- Turns on a robot's forearm and holds its swinging hand; 150 kg hangs on that hand.
- Datum: crossing of roll axis (y, forward) and bend axis (x).
- Roll drive: face y = −335, pilot Ø72, dowel Ø10 at z = −48, eight M10 on Ø124, 2 kN m peak.
- Bend reducer: seat x = −140, facing out, body Ø160 × 46, 16 M8 on Ø176, 2 kN m peak.
- Hand: barrel Ø152 from x = −75 to 84, swinging ±120°; its nose, square to the barrel, widens from Ø194 at 105 from the bend axis to Ø198 at 182; two buffer pads, 90 × 20 × 8, stop the nose 1.5° later.
- Bearing cartridges Ø65, each on four M5 on Ø79: three along x at y = −284, −212 and 0, flange seats at x = 100.5, the last also steadying the hand; one along y, seat y = −166.
- Mitre gears between root and throat run in oil.
- Belts run outside x = 113 under a cover with 12 M5 and two Ø6 dowels; two M8, at y = −136, z = 8.55 and y = −80, z = −8.55, hold their tension rollers.
- Zeroing pin for the hand: M8 at x = −114, y = 101, facing forward.
- 900 a year.

Gears must stay in oil while belts 40 mm from that oil stay dry. So the root is a closed chamber, and the shafts to the belts leave it through bored seats for sealed cartridges. An 11 mm wall closes the throat. With dry joints, oil would still creep out at the root's plain face, which the screw holes reach, and along the four M5 threads that run right through the throat wall. So the face gets a ring of anaerobic flange sealant outside its screws, where 20 mm of land is left. It lets metal meet metal, so the screws keep their tension. The four M5 screws get thread sealant. Both go on once the gears' shims are chosen, and anew whenever the joint has been opened.

The shape needs two cores, one for the gap and one for the chamber, which suits sand casting in A356 with T6 treatment. Five sides are then milled, so that the gear axes meet.

The left cheek is 37 mm thick, because the bend reducer is screwed into it and carries the hand. The right one is a 12 mm wall with a boss round the axis, as it holds the belt drive and only steadies the hand's far side. The gap between them is 204 mm.

The roll drive's screws sit at the chamber's floor. Eight 17 mm ways through the throat let a key reach them, and are capped afterwards. Bevels above and below the throat seat the buffer pads square to the hand at its stop angle.

The part in build123d (millimetres):

```python
"""Wrist fork."""

import math
from collections import namedtuple
from functools import cache
from build123d import *

X, Y, Z, ORIGIN = Vector(1, 0, 0), Vector(0, 1, 0), Vector(0, 0, 1), Vector(0, 0, 0)
CUT = Mode.SUBTRACT
FOREARM = 1000
STOCK = 3
DRAFT = 1.5
LEAD_IN = 0.8
SLIDE_FIT = 0.04
PITCH = {3: 0.5, 4: 0.7, 5: 0.8, 6: 1, 8: 1.25, 10: 1.5, 12: 1.75, 16: 2}
CLEARANCE = {3: 3.4, 4: 4.5, 5: 5.5, 6: 6.6, 8: 9, 10: 11, 12: 13.5, 16: 17.5}
Reducer = namedtuple("Reducer", "flange flange_t body body_l bolts count screw carrier race output face input ratio")
ROLL_GEAR = Reducer(212, 20, 160, 60, 194, 16, 8, 112, 14, 176, 65, 55, 119)
BEND_GEAR = Reducer(194, 16, 160, 46, 176, 16, 8, 124, 14, 124, -65, 30, 119)
DOWEL_D = 10
DOWEL_L = 20
WRIST_DOWEL_R = 48
A5_RANGE = 120
OVERRUN = 1.5
A4_SEAT = 600
PULLEY_D = 59.75
ROLLER_D = 54.65
ROLLER_Y = {"A6": -136, "A5": -80}
ROLLER_THROW = 6
SHIM_T = 0.5  # each mitre gear has a shim, chosen to set its mesh
FORK_ROOT, FORK_THROAT, FORK_GAP = A4_SEAT + ROLL_GEAR.face - FOREARM, -166, 103
CHEEK_RIGHT = 113
A5_SEAT = -140
CHEEK_R = 102
CROSS_Y = {"A5": -284, "A6": -212}
CARTRIDGE_D = 65
CARTRIDGE_SEAT = 101
CARTRIDGE_FLANGE = 92
CARTRIDGE_BOLTS = 79
Holes = namedtuple("Holes", "points out d depth kind pitch", defaults=(None,))  # kind: through, blind, flat, ream, dowel, bush, tap, tap through
Pocket = namedtuple("Pocket", "at out w h r rise mouth", defaults=(0,))  # mouth: how far above the floor a bore has its lead-in


def frame(at, out):
    """The plane at a point, looking along out; its y is up unless it lies level."""
    return Plane(at, x_dir=X if abs(out.Z) > 0.99 else Z.cross(out), z_dir=out)


def place(at, out, turn=0):
    return Location(frame(Vector(at), out)) * Rot(0, 0, turn)


def polar(r, angle):
    return r * math.cos(math.radians(angle)), r * math.sin(math.radians(angle))


def circle(at, out, d, angles):
    """Points on a bolt circle; a count gives even steps that straddle the axes."""
    angles = [(k + 0.5) * 360 / angles for k in range(angles)] if isinstance(angles, int) else angles
    return [frame(Vector(at), out).from_local_coords(polar(d / 2, a)) for a in angles]


def seat(at, out, d, rise=STOCK + 1):
    return Pocket(Vector(at), out, d, d, d / 2, rise)


def bored(at, out, d, depth):
    """A fitting bore with a lead-in."""
    return Pocket(Vector(at), out, d, d, d / 2, depth, depth)


def dowel_hole(at, out, play=SLIDE_FIT, d=DOWEL_D):
    """A reamed hole for the dowel that clocks a joint, which is pressed into one side and slips into the other"""
    return Holes([Vector(at)], out, d + play, DOWEL_L / 2 + 1, "dowel")


def plug_holes(name, points, out, wall, stock):
    return {f"{name} faces": Holes(shifted(points, out * stock), out, 26, stock, "flat"), name: Holes(points, out, 16, wall, "tap through", 1.5)}


def shifted(points, by):
    return [Vector(p) + by for p in points]


def figure(plane, corners, grow=0):
    """A closed outline of (u, v) or (u, v, corner radius)."""
    with BuildSketch(plane) as sketch:
        turning = sum(a[0] * b[1] - a[1] * b[0] for a, b in zip(corners, [*corners[1:], corners[0]]))
        Polygon(*[c[:2] for c in (corners if turning > 0 else corners[::-1])], align=None)
        for u, v, r in (c for c in corners if len(c) > 2):
            fillet(sketch.vertices().sort_by_distance((u, v, 0))[0], r)
        if grow:
            offset(amount=grow)
    return sketch.sketch


def prism(plane, corners, amount, taper=0, mode=Mode.ADD, grow=0):
    return extrude(figure(plane, corners, grow), abs(amount), dir=plane.z_dir * math.copysign(1, amount), taper=taper, mode=mode)


def slab(at, out, w, h, r, amount, taper=0, mode=Mode.ADD):
    with BuildSketch(frame(Vector(at), out)) as sketch:
        if 2 * r >= max(w, h):
            Circle(r)
        elif r:
            RectangleRounded(w, h, r)
        else:
            Rectangle(w, h)
    return extrude(sketch.sketch, amount, taper=taper, mode=mode)


def rod(at, out, d, length, mode=Mode.ADD):
    return slab(at, out, d, d, d / 2, length, mode=mode)


def turned(profile, at=ORIGIN, out=Z, mode=Mode.ADD):
    """Revolves (radius, height) or (radius, height, corner radius) about out."""
    plane = frame(Vector(at), out)
    return revolve(figure(Plane(plane.origin, x_dir=plane.x_dir, z_dir=-plane.y_dir), profile), Axis(plane.origin, out), mode=mode)


def tap_drill(d, pitch=None):
    return round(d - (pitch or PITCH[d]) + 0.01, 1)


def hole_shape(holes):
    _, out, d, depth, kind, pitch = holes
    reamed, point_angle = kind in ("dowel", "bush"), 118 if kind == "bush" else 140
    mouth = [(d / 2 + LEAD_IN / 2, 0), (d / 2, -LEAD_IN / 2)] if reamed else [(d / 2, 0)]
    floor = [(0, -depth)]
    if reamed or kind in ("tap", "blind"):
        r, past = (tap_drill(d, pitch) / 2, 2 * (pitch or PITCH[d])) if kind == "tap" else (round(d - 0.3, 1) / 2, 1) if reamed else (d / 2, 0)
        floor = [*([(r, -depth), (r, -depth - past)] if past else []), (0, -depth - past - r / math.tan(math.radians(point_angle / 2)))]
    return turned([(0, 0), *mouth, (d / 2, -depth), *floor], ORIGIN, out, Mode.PRIVATE)


def pocket_shape(f):
    if not f.mouth:
        return slab(*f[:6], mode=Mode.PRIVATE)
    rim = [(f.r + LEAD_IN, z) for z in sorted({f.mouth, f.rise})]
    return turned([(0, 0), (f.r, 0), (f.r, f.mouth - LEAD_IN), *rim, (0, f.rise)], f.at, f.out, Mode.PRIVATE)


def machine(features):
    """Cuts a piece's faces and seats, then its holes."""
    pockets = [pocket_shape(f) for f in features.values() if isinstance(f, Pocket)]
    groups = [(f.points, hole_shape(f)) for f in features.values() if isinstance(f, Holes)]
    for tools in (pockets, [Pos(Vector(p)) * hole for points, hole in groups for p in points]):
        if tools:
            add(tools, mode=CUT)


def oval(y, x0, x1, z0, z1, n):
    """A section across y, highest at x = 0; n is 2 for an ellipse and more for a fuller one."""
    full = lambda v: math.copysign(abs(round(v, 9)) ** (2 / n), v)
    ring = [[full(v) for v in polar(1, a)] for a in range(0, 360, 15)]
    lean = 0.03 * min(n - 2, 1)
    points = [Vector(c * (x1 if c > 0 else -x0), y, (z0 + z1) / 2 + s * (z1 - z0) / 2 * (1 - lean * abs(c))) for c, s in ring]
    return Face(Wire([Edge.make_spline(points, periodic=True, parameters=OVAL_STEPS)]))


OVAL_STEPS = [6 * (k // 6) + (0, 1.3, 2.2, 3, 3.8, 4.7)[k % 6] for k in range(25)]


def side(x):
    return Plane.YZ.offset(x)


def level(z):
    return Plane.XY.offset(z)


COVER_BOLTS = [(y, s * z) for y, z in ((-298, 61), (-238, 66), (-160, 72), (-82, 78), (0, 84), (68, 50)) for s in (-1, 1)]
FORK_BOLTS = [s * a for a in (45, 75, 105, 135) for s in (-1, 1)]
CARTRIDGE_Y, CARTRIDGE_ANGLES = [*CROSS_Y.values(), 0], (60, 120, 240, 300)
ROLLERS = {axis: Vector(CHEEK_RIGHT, y, s * ((PULLEY_D - ROLLER_D) / 2 + ROLLER_THROW)) for (axis, y), s in zip(ROLLER_Y.items(), (1, -1))}
COVER_DOWELS, COVER_DOWEL_D = [Vector(CHEEK_RIGHT, -268, 63), Vector(CHEEK_RIGHT, -41, -81)], 6
CARTRIDGE_FLOOR, THROAT_WALL = CARTRIDGE_SEAT - SHIM_T, 11
A5_NOTCH_PIN = Vector(-FORK_GAP - 11, CHEEK_R - 1, 0)
PAD_BOLTS = 70
PAD_AT = (158, 106.5)
PADS = [Rot(0, turn, 0) * Rot(A5_RANGE + OVERRUN, 0, 0) * place((0, *PAD_AT), -Z) for turn in (0, 180)]
WRIST_FORK = {
    "root face": seat((0, FORK_ROOT, 0), -Y, 200),  # flange sealant outside the screws keeps the oil in
    "root pilot": bored((0, FORK_ROOT + 24, 0), -Y, 72, 24),
    "root bolts": Holes(circle((0, FORK_ROOT, 0), -Y, 124, FORK_BOLTS), -Y, CLEARANCE[10], 24, "through"),
    "root dowel": dowel_hole((0, FORK_ROOT, -WRIST_DOWEL_R), -Y),
    "driver ways": Holes(circle((0, FORK_THROAT + 1, 0), Y, 124, FORK_BOLTS), Y, 17, FORK_THROAT - FORK_ROOT - 19, "flat"),
    "pinion pad": seat((0, FORK_THROAT, 0), Y, CARTRIDGE_FLANGE + 6),
    "pinion bore": bored((0, FORK_THROAT - THROAT_WALL - 0.5, 0), Y, CARTRIDGE_D, THROAT_WALL + 0.5),
    "pinion bolts": Holes(circle((0, FORK_THROAT, 0), Y, CARTRIDGE_BOLTS, [a + 90 for a in CARTRIDGE_ANGLES]), Y, 5, THROAT_WALL, "tap through"),  # they open into the oil: thread sealant
    "cover face": Pocket(Vector(CHEEK_RIGHT, -120, 0), X, 450, 210, 40, STOCK + 1),
    "cartridge pocket": Pocket(Vector(CARTRIDGE_FLOOR, sum(CROSS_Y.values()) / 2, 0), X, 145, 96, 22, CHEEK_RIGHT - CARTRIDGE_FLOOR),
    "trunnion pocket": seat((CARTRIDGE_FLOOR, 0, 0), X, 94, CHEEK_RIGHT - CARTRIDGE_FLOOR),
    **{f"cartridge bore {k + 1}": bored((x, y, 0), X, CARTRIDGE_D, CARTRIDGE_FLOOR - x) for k, (x, y) in enumerate(zip((22, 70, 87), CARTRIDGE_Y))},
    "cartridge bolts": Holes([p for y in CROSS_Y.values() for p in circle((CARTRIDGE_FLOOR, y, 0), X, CARTRIDGE_BOLTS, CARTRIDGE_ANGLES)], X, 5, 9, "tap"),
    "trunnion bolts": Holes(circle(X * CARTRIDGE_FLOOR, X, CARTRIDGE_BOLTS, CARTRIDGE_ANGLES), X, 5, 13, "tap through"),
    "roller screws": Holes(list(ROLLERS.values()), X, 8, 13, "tap through"),
    **{f"cover dowel {k + 1}": dowel_hole(at, X, 0, COVER_DOWEL_D) for k, at in enumerate(COVER_DOWELS)},
    "rear cover bolts": Holes([Vector(CHEEK_RIGHT, y, z) for y, z in COVER_BOLTS[:6]], X, 5, 10, "tap"),
    "front cover bolts": Holes([Vector(CHEEK_RIGHT, y, z) for y, z in COVER_BOLTS[6:]], X, 5, 12, "tap through"),
    "reducer face": seat((A5_SEAT, 0, 0), -X, 2 * CHEEK_R + 6),
    "reducer bore": bored((-FORK_GAP + 1, 0, 0), -X, BEND_GEAR.body, -A5_SEAT - FORK_GAP + 1),
    "ring bolts": Holes(circle((A5_SEAT, 0, 0), -X, BEND_GEAR.bolts, BEND_GEAR.count), -X, BEND_GEAR.screw, 26, "tap"),
    "notch pin flat": Pocket(Vector(1 - FORK_GAP, A5_NOTCH_PIN.Y + 12, 0), -X, 24, 76, 10, -A5_SEAT - FORK_GAP + 1),
    "notch pin": Holes([A5_NOTCH_PIN], Y, 8, 13, "tap"),
    **plug_holes("oil plugs", [Vector(0, y, -87) for y in (-270, -225)], -Z, 14, 5),  # fill and drain
    **{f"pad screws {k + 1}": Holes([q.from_local_coords((s * PAD_BOLTS / 2, 0)) for s in (-1, 1)], q.z_dir, 5, 9, "tap") for k, q in enumerate(map(Plane, PADS))},
}


def cheek_outline(x, inset=0):
    """The right cheek and its cover, seen from the side."""
    with BuildSketch(side(x)) as sketch:
        with BuildLine():
            front, rear, end = 93 - inset, 68 - inset, FORK_ROOT + 3 + inset * 0.3
            edge = FilletPolyline((0, front), (end, rear), (end, -rear), (0, -front), radius=36 - inset * 0.4)
            ThreePointArc(edge @ 0, (front, 0), edge @ 1)
        make_face()
    return sketch.sketch


@cache
def wrist_fork_body():
    with BuildPart() as p:
        loft([oval(FORK_ROOT - STOCK, -90, 90, -90, 90, 2), oval(-280, -98, 96, -89, 89, 2.2), oval(-215, -122, 104, -90, 90, 2.8), oval(FORK_THROAT + 6, -136, 108, -91, 91, 3.4)])
        loft([cheek_outline(0, -8), cheek_outline(CHEEK_RIGHT + STOCK)], ruled=True)
        with BuildSketch(side(0)):
            with BuildLine():
                edge = FilletPolyline((0, CHEEK_R + 4), (-200, 78), (-200, -78), (0, -CHEEK_R - 4), radius=60)
                ThreePointArc(edge @ 0, (CHEEK_R + 4, 0), edge @ 1)
            make_face()
        extrude(amount=STOCK - A5_SEAT, dir=-X, taper=DRAFT)
    return p.part


@cache
def wrist_fork_rooms():
    with BuildPart() as gap:
        prism(level(-140), [(-FORK_GAP, 140), (-FORK_GAP, FORK_THROAT, 30), (FORK_GAP - 2, FORK_THROAT, 30), (FORK_GAP - 2, 140)], 280)
        turned([(0, 88), (52, 88), (60, FORK_GAP), (0, FORK_GAP)], ORIGIN, X, CUT)
        rod((0, FORK_THROAT, 0), Y, CARTRIDGE_FLANGE + 4, STOCK, CUT)
        for pad in PADS:
            prism(Plane(pad), [(-80, -40), (80, -40), (80, 40), (-80, 40)], 20)
        turned([(0, -180), (73, -180), (BEND_GEAR.body / 2 - STOCK, A5_SEAT - STOCK), (BEND_GEAR.body / 2 - STOCK, 0), (29, 0), (29, CHEEK_RIGHT + STOCK), (26, 150), (0, 150)], ORIGIN, X)
    with BuildPart() as chamber:
        turned([(0, -400), (32, -400), (32, FORK_ROOT + 22), (74, FORK_ROOT + 22, 6), (74, FORK_THROAT - THROAT_WALL, 6), (0, FORK_THROAT - THROAT_WALL)], ORIGIN, Y)
        loft([oval(-290, -78, 20, -50, 50, 2.2), oval(-215, -108, 20, -70, 70, 2.8), oval(FORK_THROAT - THROAT_WALL, -122, 20, -72, 72, 3.4)])
        prism(side(0), [(FORK_ROOT + 22, -56, 8), (FORK_THROAT - THROAT_WALL, -66, 8), (FORK_THROAT - THROAT_WALL, 66, 8), (FORK_ROOT + 22, 56, 8)], 76)
        for pad in PADS:
            prism(Plane(pad), [(-130, -40), (80, -40), (80, 40), (-130, 40)], -16, mode=CUT)
        rod((0, FORK_THROAT + STOCK, 0), -Y, CARTRIDGE_D - 2 * STOCK, 20)
        for y in CROSS_Y.values():
            rod((30, y, 0), X, CARTRIDGE_D - 2 * STOCK, 80)
        slab((CARTRIDGE_SEAT + 2, sum(CROSS_Y.values()) / 2, 0), X, 141, 92, 20, 40, 2)
    return [gap.part, chamber.part]


@cache
def wrist_fork_casting():
    with BuildPart() as p:
        add(wrist_fork_body())
        for room in wrist_fork_rooms():
            add(room, mode=CUT)
    return p.part


with BuildPart() as p:
    add(wrist_fork_casting())
    machine(WRIST_FORK)

result = p.part
```
